Fixed lower half of a fire monitor's base swivel, outdoors, 300 a year. Datum: vertical axis at the worm wheel's middle; x is the forward jet, z up.

- Below: taper nipple R 3, wrenched in 24 mm, its end at z -55.
- Inside turns a spigot: Ø84.4 with two 80 × 3 O-rings from -40.5 to -27, then Ø87.4, a wheel Ø102.5 × 14, and Ø103.4 from 20.5 to 57.
- Loose 7.94 mm PAI balls, fed from outside: on Ø88 at -19, on Ø104 at 26.5, 37 and 47.5. Worst ball: 690 N.
- Worm Ø27.7 along x at y 60; thrust bearings 26 × 9 seated at x ±31; M32 × 1.5 cap at x 46.
- Motor plate 98 × 80 at x -68, centred on y 45; M5 screws at (y, z) 89.5, ±27; 0.5, -27; 0.5, 18.
- M12 stop screw at 0° and M8 sensor at 26°, both z 14.5.
- M6 grease fittings at 8°, z 1, for the gear, and at 270°, z -19 and 26.5, for the two lower ball rows.
- Cable clip on an M5 screw from +y, its seat at y 91, z 0.

16 bar inside.

A round body with a tunnel, a pad and a through bore suits a sand casting at this volume. A356 keeps it light and machines well. It is cast with the motor pad up; one core forms the bore, and others the gaps between pad and body, where the pattern would lock in the sand.

The bore steps down from Ø104 to Ø88 to Ø85. The O-rings pass the Ø88 race untouched, and a cone then leads them into their own bore. The wall behind the upper races is 5 mm. Races are pointed arches that touch the balls at 35°, so the contact ends short of the edges. At 690 N I estimate 300 MPa, just under the 305 at which A356 first yields in temper T6, so this needs a test. As cast it is far softer, so the castings must be heat-treated to T6.

The upper rows' ball holes sit between 82° and 98°, to the side of the forward jet. A Ø41 tunnel holds the worm, and a web ties the motor pad to the body. The foot is a hexagon, 106 across flats, to wrench the housing onto its nipple.

The part in CadQuery (millimetres):

```python
"""Base housing."""

import math
import cadquery as cq


class Row:
    """A ring of loose balls, and the plug of its loading hole."""

    def __init__(self, d, z, ball, plug, plug_angle, plug_face):
        self.d, self.z, self.ball = d, z, ball
        self.plug, self.plug_angle, self.plug_face = plug, plug_angle, plug_face


BORE = 72
BSP_D = 87.884
BSP_SOCKET_L, BSP_RELIEF, BSP_RELIEF_D = 25, 7.5, 90
HOUSING_D, NECK_D = 122, 104
JOURNAL_LOW = 88
JOURNAL_HIGH = 104
SEAL_BORE, SEAL_CONE = 85, (-24, -27.5)  # the O-rings pass the low race untouched, then a cone leads them into their own bore
HOUSING_FLOOR = -41
CHAMBER_FLOOR = -8
LOW_ROW, RACE_FLANK, RACE_ANGLE, RACE_PLAY, RACE_BREAK = -19, 0.55, 35, 0.04, 0.2
BASE_ROWS = [Row(JOURNAL_LOW, LOW_ROW, 7.938, 10, 35, 58), *[Row(JOURNAL_HIGH, z, 7.938, 10, angle, 66) for z, angle in ((26.5, 98), (37, 82), (47.5, 98))]]
PLUG_BOSS_D, PLUG_PADS, PLUG_CLEAR = 15, ((22, 90), (70, 110)), 0.1
RACE_NIPPLE_ANGLE = 270
STOP_Z = 14.5
BASE_STOP = 0
STOP_THREAD = 12
SENSOR_ANGLE = 26
SENSOR_THREAD = 8
GREASE_Z, GREASE_ANGLE = 1, 8
BASE_STEP = -13
BASE_TOP = 57
BASE_FOOT, HEX_TOP, HEX_AF, HEX_CORNERS, HEX_CHAMFER = -79, -48, 106, 117, 6
CLIP_BOSS_D = 14
BASE_CLIP_R = 91
WORM_CENTRES = 60
WORM_SHOULDER = 22
THRUST_D, THRUST_H, WASHER_SEAT, BUSH_D, BUSH_L = 26, 9, 3, 18, 12
TUNNEL_D, TUNNEL_END, TUNNEL_BORE, TUNNEL_POCKET, SPOT_D = 41, 46, 30.5, 24, 43
CAP_THREAD = 32
CAP_THREAD_L = 12
PAD_X = 68
PAD_T = 9
PAD_HALF = 40
PLATE_L = 98
PLATE_T = 10
PLATE_R = 4
PLATE_SCREWS = [(-27, -44.5), (27, -44.5), (27, 44.5), (-18, 44.5)]  # the last keeps clear of the upper ball races
PILOT_D = 30
PILOT_H = 2
SHAFT_OFFSET = 15
THRUST_SEAT = WORM_SHOULDER + THRUST_H
BSP_END = BASE_FOOT + BSP_SOCKET_L
MOTOR_Y = WORM_CENTRES - SHAFT_OFFSET


def sin(degrees):
    return math.sin(math.radians(degrees))


def cos(degrees):
    return math.cos(math.radians(degrees))


def tan(degrees):
    return math.tan(math.radians(degrees))


def half_section(points):
    """A closed outline through (radius, height); a third number is the radius of an arc to that point, positive clockwise."""
    outline = cq.Workplane("XZ").moveTo(*points[0])
    for x, z, *radius in points[1:]:
        outline = outline.radiusArc((x, z), radius[0]) if radius else outline.lineTo(x, z)
    return outline.close()


def turned(points, angle=360):
    """The outline revolved about z."""
    return half_section(points).revolve(angle, (0, 0, 0), (0, 1, 0)).val()


def flank(row):
    """The radius of a race's flank, and how far its centre lies behind the ball's and to the other side."""
    r = RACE_FLANK * row.ball
    offset = r - row.ball / 2 - RACE_PLAY
    return r, offset * cos(RACE_ANGLE), offset * sin(RACE_ANGLE)


def race_depth(row):
    r, behind, aside = flank(row)
    return math.sqrt(r ** 2 - aside ** 2) - behind


def race(row):
    """The race of a row in its bore, with broken edges."""
    r, behind, aside = flank(row)
    edge = row.d / 2 + RACE_BREAK
    half = math.sqrt(r ** 2 - (RACE_BREAK + behind) ** 2) - aside
    return turned([(edge - 1, row.z - half - 1), (edge, row.z - half), (row.d / 2 + race_depth(row), row.z, -r), (edge, row.z + half, -r), (edge - 1, row.z + half + 1)])


def radial(angle, r, z):
    """A place on a round face about z, with its own z pointing outward."""
    return cq.Location(cq.Plane((r * cos(angle), r * sin(angle), z), (0, 0, 1), (cos(angle), sin(angle), 0)))


def drilled(d, depth, tap=0, tap_depth=0):
    """A drilled hole down from z = 0 with the drill's point, and its thread at the major diameter."""
    mouth = [(tap / 2, 1), (tap / 2, -tap_depth), (d / 2, -tap_depth)] if tap else [(d / 2, 1)]
    return turned([(0, 1), *mouth, (d / 2, -depth), (0, -depth - d / 2 / tan(59))])


def boss(d, length):
    """A cast boss down from its face at z = 0, with draft and a rounded edge."""
    return turned([(0, 0), (d / 2 - 1.5, 0), (d / 2, -1.5, 1.5), (d / 2 + length * tan(2), -length), (0, -length)])


WORM_AXIS = cq.Location(cq.Plane((0, WORM_CENTRES, 0), (0, -1, 0), (1, 0, 0)))  # in a swivel
DRIVE = cq.Location(cq.Plane((-PAD_X - PLATE_T, MOTOR_Y, 0), (0, 0, -1), (-1, 0, 0)))  # in a swivel


def housing_bore(top):
    """The stepped bore of a swivel, from its mouth inward, with lead-ins for the seals."""
    return [(JOURNAL_HIGH / 2 + 0.5, top), (JOURNAL_HIGH / 2, top - 1), (JOURNAL_HIGH / 2, CHAMBER_FLOOR),
            (JOURNAL_LOW / 2 + 0.8, CHAMBER_FLOOR), (JOURNAL_LOW / 2, CHAMBER_FLOOR - 2), (JOURNAL_LOW / 2, SEAL_CONE[0]), (SEAL_BORE / 2, SEAL_CONE[1]), (SEAL_BORE / 2, HOUSING_FLOOR)]


def housing_step(z):
    """The shoulder from the neck up to the gear chamber, sloped to leave the sand."""
    return [(NECK_D / 2, z - 3.5), (NECK_D / 2 + 2.5, z - 0.8, 3), (HOUSING_D / 2 - 2.5, z), (HOUSING_D / 2, z + 3, -3)]


def motor_pad(top):
    """The pad of an axis drive, and the web that joins it to the neck."""
    middle = (top - PAD_HALF) / 2
    pad = cq.Workplane("YZ", origin=(-PAD_X, MOTOR_Y, middle)).rect(PLATE_L, top + PAD_HALF).extrude(PAD_T).edges("|X").fillet(PLATE_R)
    web = cq.Workplane("YZ", origin=(PAD_T - PAD_X, 10, middle)).rect(24, top + PAD_HALF - 6).extrude(16).edges("|X").fillet(PLATE_R)
    return pad.union(web)


def worm_tunnel():
    r, rear = TUNNEL_D / 2, PAD_T - PAD_X
    return turned([(0, rear - 1), (r + 3, rear - 1), (r + 3, rear), (r, rear + 3, 3), (r + 1, 0), (r, TUNNEL_END), (0, TUNNEL_END)]).moved(WORM_AXIS)


def plug_seat(row):
    return radial(row.plug_angle, row.plug_face, row.z)


def plug_reach(row):
    """From the face of a loading hole down to the tip of its plug."""
    return row.plug_face - row.d / 2 - race_depth(row) - PLUG_CLEAR


def plug_pad(rows, first, last):
    """A curved pad for the loading holes of these rows, between two angles."""
    r, low, high = rows[0].plug_face, rows[0].z - PLUG_BOSS_D / 2, rows[-1].z + PLUG_BOSS_D / 2
    pad = turned([(r - 8, low - 3), (r - 1.5, low - 0.5), (r, low + 1), (r, high - 1), (r - 1, high - 0.2), (r - 8, high + 0.4)], last - first)
    return pad.moved(cq.Location((0, 0, 0), (0, 0, 1), first))


TAP_DRILLS = {8: 6.8, 10: 8.5}


def housing_cuts(top, rows, stop):
    """What is machined for the spigot, balls, worm, motor plate, stop, sensor and gear grease; the inlet and the other holes are cut separately."""
    bush_end, cap = -THRUST_SEAT - BUSH_L, TUNNEL_END - CAP_THREAD_L - 1
    worm_bore = [(0, -PAD_X - 1), (PILOT_D / 2, -PAD_X - 1), (PILOT_D / 2, PILOT_H + 0.5 - PAD_X), (TUNNEL_POCKET / 2, PILOT_H + 0.5 - PAD_X), (TUNNEL_POCKET / 2, bush_end), (BUSH_D / 2, bush_end),
                 (BUSH_D / 2, -THRUST_SEAT), (THRUST_D / 2, -THRUST_SEAT), (THRUST_D / 2, WASHER_SEAT - THRUST_SEAT), (TUNNEL_BORE / 2, WASHER_SEAT - THRUST_SEAT), (TUNNEL_BORE / 2, cap), (CAP_THREAD / 2, cap), (CAP_THREAD / 2, TUNNEL_END), (SPOT_D / 2, TUNNEL_END), (SPOT_D / 2, TUNNEL_END + 4), (0, TUNNEL_END + 4)]
    return [turned([(0, top + 1), (JOURNAL_HIGH / 2 + 0.5, top + 1), *housing_bore(top), (0, HOUSING_FLOOR)]), *[race(row) for row in rows], turned(worm_bore).moved(WORM_AXIS),
            *[drilled(TAP_DRILLS[row.plug], row.plug_face - row.d / 2 + 1, row.plug, plug_reach(row)).moved(plug_seat(row)) for row in rows],
            *[drilled(d, (HOUSING_D - JOURNAL_HIGH) / 2 + 1.5).moved(radial(angle, HOUSING_D / 2, z)) for d, angle, z in ((STOP_THREAD, stop, STOP_Z), (SENSOR_THREAD, SENSOR_ANGLE, STOP_Z), (6, GREASE_ANGLE, GREASE_Z))],
            *[drilled(4.2, 9.5, 5, 8).moved(DRIVE * cq.Location((x, y, -PLATE_T))) for x, y in PLATE_SCREWS]]


def base_casting():
    """The base housing before it is bored."""
    return (
        cq.Workplane("XY", origin=(0, 0, BASE_FOOT))
        .polygon(6, HEX_AF / cos(30))
        .extrude(HEX_TOP - BASE_FOOT)
        .intersect(cq.Workplane(obj=turned([(0, BASE_FOOT), (NECK_D / 2, BASE_FOOT), (HEX_CORNERS / 2, BASE_FOOT + 3), (HEX_CORNERS / 2, HEX_TOP - HEX_CHAMFER), (NECK_D / 2 - 1, HEX_TOP), (0, HEX_TOP)])))
        .union(cq.Workplane(obj=turned([(0, HEX_TOP - HEX_CHAMFER), (NECK_D / 2, HEX_TOP - HEX_CHAMFER), *housing_step(BASE_STEP), (HOUSING_D / 2, BASE_TOP - 2), (HOUSING_D / 2 - 2, BASE_TOP), (0, BASE_TOP)])))
        .union(motor_pad(PAD_HALF))
        .union(cq.Workplane(obj=worm_tunnel()))
        .union(cq.Workplane(obj=boss(CLIP_BOSS_D + 2, 16).moved(radial(90, BASE_CLIP_R, 0))))
        .union(cq.Workplane(obj=plug_pad(BASE_ROWS[:1], *PLUG_PADS[0])))
        .union(cq.Workplane(obj=plug_pad(BASE_ROWS[1:], *PLUG_PADS[1])))
    )


BASE_INLET = [(BSP_D / 2 + 1, BASE_FOOT), (BSP_D / 2, BASE_FOOT + 1), (BSP_D / 2, BSP_END), (BSP_RELIEF_D / 2, BSP_END), (BSP_RELIEF_D / 2, BSP_END + BSP_RELIEF),
              (BORE / 2, BSP_END + BSP_RELIEF), (BORE / 2, HOUSING_FLOOR + 1)]
RACE_NIPPLE_SEATS = [radial(RACE_NIPPLE_ANGLE, d / 2, row.z) for d, row in zip((NECK_D, HOUSING_D), BASE_ROWS)]

housing = base_casting().cut(cq.Workplane(obj=turned([(0, BASE_FOOT), *BASE_INLET, (0, HOUSING_FLOOR + 1)])))
for tool in housing_cuts(BASE_TOP, BASE_ROWS, BASE_STOP):
    housing = housing.cut(cq.Workplane(obj=tool))
housing = housing.cut(cq.Workplane(obj=drilled(4.2, 11, 5, 9).moved(radial(90, BASE_CLIP_R, 0))))
for seat in RACE_NIPPLE_SEATS:
    housing = housing.cut(cq.Workplane(obj=drilled(6, 7).moved(seat)))

result = housing
```
